A stainless M3 screw of 0.5 mm lead moves a syringe plunger's slider over 60 mm at up to 5 mm/s, and this nut passes the thrust to the slider: 10 N in normal use, 25 N at most. It sits on a 4 mm lug that has a 5 mm hole for the screw and M2 threads 8.5 mm to either side. The slider's body rises 6.5 mm in front of the screw's axis, and at the top of the stroke a 12 mm coupling round the screw comes down to 8.5 mm above the lug. It runs indoors without regular oiling; 40 a year.

A dry nut on a stainless screw calls for acetal, which slides without grease and does not seize.

The height is 6.5 mm, which gives 13 turns of thread and stays 2 mm below the coupling at the top of the stroke. The peak of 25 N spread over these turns is under 1 MPa, so wear should be slow. What play the thread has must be taken up before a dose.

The plan is 23 × 12 mm. Half the depth is 6 mm, 0.5 mm short of the slider's body, and the length leaves material round the two screws. Their holes are 2.4 mm for M2, so the nut can settle on the screw's axis before it is tightened and does not bend the screw.

It is milled from acetal plate and tapped. A mould would not pay at 40 a year. The corners have a 1 mm radius.

The model, in build123d:

```python
"""Drive nut."""

from collections import namedtuple
from build123d import *

LOW = (Align.CENTER, Align.CENTER, Align.MIN)
HIGH = (Align.CENTER, Align.CENTER, Align.MAX)
DOWN = (0, 0, -1)
SIDES = (-1, 1)
PITCH = {2: 0.4, 2.5: 0.45, 3: 0.5, 4: 0.7, 5: 0.8, 6: 1.0, 8: 1.25}
CLEAR = {2: 2.4, 2.5: 2.9, 3: 3.4, 4: 4.5, 5: 5.5}
LEAD_IN = 0.3
LEAD_D = 3
DRIVE_NUT, NUT_SCREW_X = (23, 12, 6.5), 8.5
Bore = namedtuple("Bore", "kind at into d depth through pilot pitch head far eased", defaults=(False, None, None, None, False, False))


def drilled(at, into, d, depth, through=False, head=None, eased=False):
    """A plain hole; head is a counterbore's diameter and depth, and eased gives it a lead-in."""
    return Bore("drill", at, into, d, depth, through, head=head, eased=eased)


def tapped(at, into, d, depth, through=False, pilot=None, pitch=None, head=None):
    """A thread of that depth; pilot is how deep its core is drilled."""
    pitch = pitch or PITCH[d]
    return Bore("tap", at, into, d, depth, through, pilot or (depth if through else depth + 3 * pitch), pitch, head)


def core_of(bore):
    """The drill that goes before a tap or a reamer."""
    return round((bore.d - (bore.pitch if bore.kind == "tap" else 0.2 if bore.d > 4 else 0.1)) * 20 + 0.01) / 20


def cut(bores):
    """Takes holes out of the part that is being built."""
    for b in bores:
        with Locations(Plane(b.at, z_dir=b.into)):
            Cylinder(b.d / 2, b.depth, align=LOW, mode=Mode.SUBTRACT)
            if b.pilot and b.pilot > b.depth:
                Cylinder(core_of(b) / 2, b.pilot, align=LOW, mode=Mode.SUBTRACT)
            if b.head:
                Cylinder(b.head[0] / 2, b.head[1], align=LOW, mode=Mode.SUBTRACT)
            if b.eased:
                Cone(b.d / 2 + LEAD_IN, b.d / 2, LEAD_IN, align=LOW, mode=Mode.SUBTRACT)
            if b.far:
                with Locations((0, 0, b.depth)):
                    Cone(b.d / 2, b.d / 2 + LEAD_IN, LEAD_IN, align=HIGH, mode=Mode.SUBTRACT)


DRIVE_NUT_HOLES = [tapped((0, 0, DRIVE_NUT[2]), DOWN, LEAD_D, DRIVE_NUT[2], True), *(drilled((side * NUT_SCREW_X, 0, DRIVE_NUT[2]), DOWN, CLEAR[2], DRIVE_NUT[2], True) for side in SIDES)]

with BuildPart() as part:
    with BuildSketch():
        RectangleRounded(*DRIVE_NUT[:2], 1)
    extrude(amount=DRIVE_NUT[2])
    cut(DRIVE_NUT_HOLES)

result = part.part
```
